An actuator's screw is driven through a ball clutch that must slip at 4.9 N m. You have its hub.

Datum: the hub's front face, on a thrust bearing. The screw's journal is 12 mm, with a 4 mm wide key from 3 to 23 mm that stands 1.5 mm proud. A nut on the screw bears on the hub's rear end at 28 mm.

The output gear turns freely round the hub on a 20.2 mm bore, with its front face at 3.6 mm. It carries six 6 mm balls on a 15 mm radius. Springs press them forward with 580 N at slip, through a plate. Two plates and a tab washer, from 9 mm back, must slide but not turn; their tabs are 3.8 mm wide and reach in to 8.2 mm from the axis. An M20x1 nut, 6 mm thick, sets the springs from the rear end.

A 4,450 N pull passes from end to end. Greased; 10,000 a year.

The balls need hard seats and the nut a tough thread, so I turn the hub from 16MnCr5 and case-harden only the flange and sleeve. The bore is ground afterwards.

The flange is 38 mm across and 3.5 mm thick, 0.1 mm clear of the gear. Its six seats are 140° cones, 3.5 mm wide, so each ball climbs a 20° slope. With a greased friction of 0.1, slip comes at 580 x (tan 25.7° + 0.1) x 15 mm, about 5 N m; the spring nut sets it exactly.

The 20 mm sleeve has a broached keyway and, opposite it, a 4 mm slot for the tabs, with its floor 8 mm from the axis. That leaves 2 mm of wall over the bore. The key bears with 817 N on 24 mm², or 34 MPa. Eight millimetres of thread at the rear give the nut room to adjust. The pull puts about 30 MPa on the threaded section.

The model, in OpenSCAD:

```openscad
// Clutch hub.

$fn = 96;

SLIP = 0.05;
JOURNAL_D = 12;
KEY_W = 4;
KEY_CLEAR = 1.8;
KEYWAY_W = KEY_W + SLIP;  // D10 in the hub, which slides over the key
KM_THREAD = 20;
CLUTCH_D = 38;
CLUTCH_FLANGE = 3.5;
SLEEVE_D = KM_THREAD;
CLUTCH_L = 28;
SLOT_W = 4;
SLOT_FLOOR = 8;
SLOT_START = 9;
BALLS = 6;
BALL_R = 15;
BALL_SEAT_D = 3.5;
BALL_SEAT_ANGLE = 140;
BALL_SEAT_DEPTH = BALL_SEAT_D / 2 / tan(BALL_SEAT_ANGLE / 2);

eps = 0.01;

CLUTCH_OUTSIDE = [
    [SLEEVE_D - 1.4, CLUTCH_L],
    [SLEEVE_D, CLUTCH_L - 0.7],
    [SLEEVE_D, CLUTCH_FLANGE],
    [CLUTCH_D, CLUTCH_FLANGE],
    [CLUTCH_D, 0]
];

// A round piece, revolved from its half section of [diameter, z] points.
module section(profile) {
    rotate_extrude()
        polygon([for (p = profile) [p[0] / 2, p[1]]]);
}

module hub() {
    section(concat(CLUTCH_OUTSIDE, [[JOURNAL_D, 0], [JOURNAL_D, CLUTCH_L]]));
}

module seat() {
    h = BALL_SEAT_DEPTH + eps;
    cylinder(h = h, r1 = 0, r2 = h * tan(BALL_SEAT_ANGLE / 2));
}

module seats() {
    for (i = [0 : BALLS - 1])
        rotate([0, 0, i * 360 / BALLS])
            translate([BALL_R, 0, CLUTCH_FLANGE - BALL_SEAT_DEPTH])
                seat();
}

module keyway() {
    translate([0, -KEYWAY_W / 2, -eps])
        cube([JOURNAL_D / 2 + KEY_CLEAR, KEYWAY_W, CLUTCH_L + 2 * eps]);
}

module slot() {
    translate([-SLOT_FLOOR, 0, 0])
        rotate([0, -90, 0])
            linear_extrude(SLEEVE_D)
                hull()
                    for (z = [SLOT_START, CLUTCH_L + SLOT_W])
                        translate([z, 0])
                            circle(d = SLOT_W);
}

difference() {
    hub();
    seats();
    keyway();
    slot();
}
```
